On the right flank of a round robot vacuum, warm exhaust from a 65 W blower must leave through the body's wall without letting fingers in. Measured from the robot's vertical axis and the floor, with bearings from straight ahead, the outer surface has a radius of 175 mm; the wall fills the space from bearing 97.8° to the water tank, whose end slants from 123° at the bottom to 128.5° at 73 mm height, and stands between 20 mm and the deck's underside at 78 mm. A 62 × 40 mm duct mouth blows at it from inside at about 116°, the chassis floor offers two screw points at 166 mm radius, bearings 101° and 121°, with their top at 26 mm, and 50,000 walls are needed a year.

Air, appearance and a curved outline in one thin wall point to an ABS moulding, 2.5 mm thick and drawn square to its middle. All the slots then open in the direction of draw and need no slides. With parallel sides, though, the wall would shrink onto 137 cores and grip them. Each side therefore has 1° of draft, which widens a slot by 0.09 mm through the wall. The cores stand on the inner half of the mould, so each slot is narrowest outside, where fingers are.

There are 15 rows of slots, 1.7 mm high, which is too narrow for a finger. At a pitch of 3.05 mm they leave bars of 1.33 mm at the outer face and about 1.24 mm at the inner. Alternate rows are shifted by half a pitch, so the bars between slots don't line up into one weak column. The slots shorten from 6 mm in the middle to between 2.2 and 4 mm at the ends. Even the shorter rows open about 70 mm² each, so the 15 rows give over 1,000 mm².

The rear edge follows the tank's slant. Two ears, 2 mm thick, rest on the chassis floor with 2.4 mm holes for screws. Their holes run across the draw, so two pins core them.

CAD program (CadQuery, mm):

```python
"""Right grille, drawn facing forward: bearing 112 of the robot lies along +Y, and +X points to the grille's rear end. Z is up from the floor."""

import math
import cadquery as cq

SKIN = 2.0  # thickness of the ears
DRAFT = 0.6
SMALL_CLEAR = 2.4


def polar(r, bearing):
    return r * math.sin(math.radians(bearing)), r * math.cos(math.radians(bearing))


R = 175
BELLY = 12
SKIRT = 21
SEAM = 78
TOP = 84.5
FLOOR, FLOOR_TOP = 23, 26  # the chassis plate
GRILLE_T = 2.5
BODY_END = 97.8  # bearing at which the fixed side wall begins
BAND_Z = 73.2  # lower edge of the deck's skirt over the tank
GRILLE_AT, GRILLE_LOW_END, GRILLE_HIGH_END = 112, 123, 128.5
GRILLE_ROWS, GRILLE_Z, GRILLE_ROW, GRILLE_PITCH, GRILLE_HOLE = 15, 29.3, 3.05, 8.2, (2.2, 6, 1.7)
GRILLE_EARS, GRILLE_EAR_R = (-11, 9), 166  # bearings from the grille's middle
GRILLE_DRAFT = 1  # of the slots, as the wall shrinks onto their cores
FAR = 200


def grille_x(bearing):
    return polar(R, bearing - GRILLE_AT)[0]


def make_right_grille():
    front, low, high = grille_x(BODY_END), grille_x(GRILLE_LOW_END), grille_x(GRILLE_HIGH_END)
    shortest, longest, tall = GRILLE_HOLE
    depth = GRILLE_T + 1.5
    spread = 2 * depth * math.tan(math.radians(GRILLE_DRAFT))  # what a slot gains in size over its depth
    slots = cq.Workplane("XY")
    for row in range(GRILLE_ROWS):
        z = GRILLE_Z + row * GRILLE_ROW
        first, last = front + 6, low + (high - low) * (z - SKIRT) / (BAND_Z - SKIRT) - 7
        for k in range(12):
            x = first + (k + row % 2 / 2) * GRILLE_PITCH
            length = min(longest, shortest + 0.22 * min(x - first, last - x))
            if x <= last:
                outer = math.sqrt(R ** 2 - x * x)  # the wall's face at this slot, which widens inward from just outside it
                slots.add(
                    cq.Workplane("ZX", origin=(x, outer - GRILLE_T - 1, z))
                    .rect(tall + spread, length + spread)
                    .extrude(depth, taper=GRILLE_DRAFT)
                )
    ears = [polar(GRILLE_EAR_R, a) for a in GRILLE_EARS]

    side = (
        cq.Workplane("XZ", origin=(0, FAR, 0))
        .polyline([
            (front, SKIRT - 0.5),
            (low, SKIRT - 0.5),
            (high - 1, BAND_Z - 2),
            (high, BAND_Z),
            (high, SEAM - 0.1),
            (front, SEAM - 0.1),
        ])
        .close()
        .extrude(FAR - 150)
    )
    grille = (
        cq.Workplane("XY", origin=(0, 0, BELLY))
        .circle(R)
        .circle(R - GRILLE_T)
        .extrude(TOP - BELLY)
        .intersect(side)
        .cut(slots)
    )
    for x, y in ears:
        root = math.sqrt((R - 1.5) ** 2 - x * x)
        grille = grille.union(
            cq.Workplane("XZ", origin=(x, root, FLOOR_TOP + SKIN / 2))
            .rect(7, SKIN)
            .extrude(root - (y - 3.5), taper=DRAFT)
        )
    holes = (
        cq.Workplane("XY", origin=(0, 0, FLOOR))
        .pushPoints(ears)
        .circle(SMALL_CLEAR / 2)
        .extrude(FLOOR_TOP + SKIN - FLOOR)
    )
    return grille.cut(holes)


result = make_right_grille()
```
